Where an arm tube leaves the drone's plastic body, the gap needs a seal against spray. The tube is 40 mm in diameter. The hole in the body is 44 mm, coaxial with the tube, and split across its middle: the upper half is in the canopy, the lower half in the bottom shell.

The wall is 2.5 mm thick. From the split line it leans inward by 2° going up and by 2° going down, so it is not quite flat across the hole. The tube flexes a little under thrust and must not rub on the plastic. The canopy comes off for service, and the seal should stay on the tube and need no fixing of its own. Sun, rain and pesticide. Quantity is 4,000 a year.

Because the hole is split, the two shells can trap a grooved ring: no glue, no screws, and it stays on the tube when the canopy lifts. The neck is 44 mm to fill the hole. The outer flange is 56 mm across, to cover the edge against spray, and the inner one 48 mm.

The groove is 3.4 mm wide for a 2.5 mm wall. At 22 mm from the split, the 2° lean has moved the wall inward by 0.77 mm, and a tighter groove would pinch there. Outside, the collar tapers to a 2 mm lip along the tube, so it lies along the tube for about 15 mm in all. The bore is 39 mm. At 40 mm, the tube's own size, nothing would press it on the tube, and a ring moulded a few tenths large would let spray through. Stretched onto the tube, the ring grips it, and its neck grows to about 44.9 mm and presses on the hole too.

EPDM stands the weather and lets the tube flex without touching plastic. It is compression-moulded. The groove is on the outside, so the mould parts lengthwise to free it, and the soft ring then strips off its plain core.

The part in CadQuery (millimetres):

```python
"""Arm collar. Z runs outward along the tube, from the wall's outer face at the split line."""

import cadquery as cq

TUBE_D = 40
COLLAR_STRETCH = 1  # the bore is this much smaller than the tube, so that the ring grips it and its neck fills the hole
SHELL_WALL = 2.5
COLLAR_NECK, COLLAR_OUT, COLLAR_IN = 44, 56, 48


def turned(profile):
    """A profile of (radius, place along the axis), revolved about Z."""
    return cq.Workplane("XZ").polyline(profile).close().revolve(360, (0, 0), (0, 1))


r, neck, inside = (TUBE_D - COLLAR_STRETCH) / 2, COLLAR_NECK / 2, -SHELL_WALL - 0.9
collar = turned([(r, inside - 2.5), (COLLAR_IN / 2, inside - 2.5), (COLLAR_IN / 2, inside), (neck, inside), (neck, 0), (COLLAR_OUT / 2, 0),
                 (COLLAR_OUT / 2, 2), (r + 3, 5), (r + 2, 9), (r, 9)])

result = collar
```
